- Clamps hose fittings, vent filters and level switches in the walls and bottle closures of a laboratory washer; each machine has 20, so 20,000 are needed a year.
- All the shanks are M8 x 1. After the wall and any gasket, the shortest leaves 8.2 mm of thread.
- The hole in the wall is 8.2 mm.
- Neighbouring shanks stand at least 20 mm apart.
- The fittings have heads 13 mm across flats; assembly should need one size of spanner.
- Tightened by hand tool onto plastic or sheet steel, sometimes with a 1 mm silicone gasket on the wall's other side.
- Wetted by buffer and 70% ethanol. Those on bottles may be autoclaved.

A plastic thread is weak, so the nut should use nearly all the length it can get. I make it 8 mm high: eight turns of M8 x 1, with 0.2 mm of the shortest thread left over.

The hexagon is 13 mm across flats, the same as the fittings' heads. Across corners it measures 15 mm, which leaves 5 mm between neighbours at the closest spacing.

It is moulded in polypropylene, which withstands the buffer, the alcohol and the autoclave. The thread is formed on a core that unscrews, so nothing is tapped afterwards. The flats have 1 degree of draft and lose about 0.3 mm over the height, which a spanner still grips. At 20,000 a year one plain shape for every port also keeps the bins simple.

The model, in OpenSCAD:

```openscad
// Port nut.

$fn = 96;

DRAFT = 1;
SHANK_D = 8;
HEX = 13;
NUT_H = 8;
eps = 0.01;

// Distance from the centre to a corner, for a hexagon measured across its flats
function corner_r(flats) = flats / 2 / cos(30);

module hexagon(flats, height, taper = 0) {
    top_flats = flats - 2 * height * tan(taper);
    cylinder(h = height, r1 = corner_r(flats), r2 = corner_r(top_flats), $fn = 6);
}

difference() {
    hexagon(HEX, NUT_H, DRAFT);
    translate([0, 0, -eps])
        cylinder(h = NUT_H + 2 * eps, d = SHANK_D);
}
```
